A hydraulic motor has to hang behind a drill's spindle housing, in line with the spindle, and keep the sea out at 9 bar.

Datum: the housing's rear face, on the spindle's axis; plus is towards the motor.
- Housing: bore 89.97 mm, free to −14 mm, where a bearing nut of 70 mm turns. Four M10 threads, 24 mm deep, lie on a 108 mm circle at 45° to the horizontal.
- The spindle's tail ends at +40 mm.
- Motor: SAE A flange with an 82.55 mm pilot, 6.3 mm long, and two M12 bolts 106.4 mm apart, level. Its shaft stands out 57.4 mm.
- The two shafts must not touch. A sleeve of 55 mm turns round both.
- A guard rests on this part, 65 mm above the axis.
- Torque is 373 N m.
- 24 a year.

The shafts set the length: 40 + 57.4 = 97.4 mm, so a 100 mm body leaves 2.6 mm between them. The guard sets the outside at 130 mm. That makes a thick tube, turned from hollow S355 bar and painted.

A spigot of 89.9 mm, 10 mm long, centres it in the housing and stays 4 mm from the bearing nut. At the other end an 82.58 mm recess, 8 mm deep, centres the motor. Each fit has a groove for an O-ring, so both joints seal on their diameters. The 62 mm bore clears the sleeve by 3.5 mm all round.

Four M10 screws run lengthwise through the wall into the housing, with their heads seated 20 mm below the motor's face. Each has to hold 373 / (4 × 0.054) = 1.7 kN against turning. The motor's two bolts go into M12 threads, 25 mm deep, in the solid wall between them.

The part in CadQuery (millimetres):

```python
"""Motor adapter. z runs towards the motor from the spigot's free end, so the housing's rear face, the brief's datum, lies at z = 10; y is up."""

import cadquery as cq

M12 = (12, 1.75, 10.2)
CLEAR = {6: 6.6, 8: 9, 10: 11, 12: 13.5, 20: 22}  # clearance holes
COUNTERBORE = {6: 11, 8: 15, 10: 17.5, 12: 20}
LEAD_IN = 0.8

B30210 = (50, 90, 21.75, 20, 17, 9.4, 20, 15.996, 14.12, -127.99, 143.474)
SPINDLE_BORE = B30210[1] - 0.03
CROWN = 65
ADAPTER_L, ADAPTER_SPIGOT, ADAPTER_BORE = 100, 10, 62
SAE_PILOT = 82.55
SAE_BOLTS = 106.4


def groove(d0, d1, z, width):
    """The ring of a groove between two diameters."""
    return cq.Workplane("XY", origin=(0, 0, z)).circle(d0 / 2).circle(d1 / 2).extrude(width)


ADAPTER_END = ADAPTER_SPIGOT + ADAPTER_L
ADAPTER_RING, MOTOR_RING = (B30210[1] - 3.2, 3, 2.7), (SAE_PILOT + 3.2, ADAPTER_END - 4.9, 2.7)
SAE_HOLES = [(SAE_BOLTS / 2, 0), (-SAE_BOLTS / 2, 0)]

spigot_r = (SPINDLE_BORE - 0.07) / 2
bore_r = ADAPTER_BORE / 2
pilot_r = (SAE_PILOT + 0.03) / 2
pilot_z = ADAPTER_END - 8

# The half section (r, z), with each outside corner chamfered
section = [
    (spigot_r - LEAD_IN, 0),
    (spigot_r, LEAD_IN),
    (spigot_r, ADAPTER_SPIGOT),
    (CROWN - LEAD_IN, ADAPTER_SPIGOT),
    (CROWN, ADAPTER_SPIGOT + LEAD_IN),
    (CROWN, ADAPTER_END - LEAD_IN),
    (CROWN - LEAD_IN, ADAPTER_END),
    (pilot_r + LEAD_IN, ADAPTER_END),
    (pilot_r, ADAPTER_END - LEAD_IN),
    (pilot_r, pilot_z),
    (bore_r + LEAD_IN, pilot_z),
    (bore_r, pilot_z - LEAD_IN),
    (bore_r, LEAD_IN),
    (bore_r + LEAD_IN, 0),
]

adapter = (
    cq.Workplane("XZ")
    .polyline(section)
    .close()
    .revolve(360, (0, 0), (0, 1))
    .cut(groove(B30210[1], *ADAPTER_RING))
    .cut(groove(SAE_PILOT, *MOTOR_RING))
)

# Counterbored screw holes
adapter = (
    adapter.faces(">Z")
    .workplane(origin=(0, 0, ADAPTER_END))
    .polarArray(54, 45, 360, 4)
    .cboreHole(CLEAR[10], COUNTERBORE[10], 20, ADAPTER_L)
)

# Blind threads, drilled three pitches deeper
adapter = (
    adapter.faces(">Z")
    .workplane(origin=(0, 0, ADAPTER_END))
    .pushPoints(SAE_HOLES)
    .cboreHole(M12[2], M12[0], 25, 25 + 3 * M12[1])
)

result = adapter
```
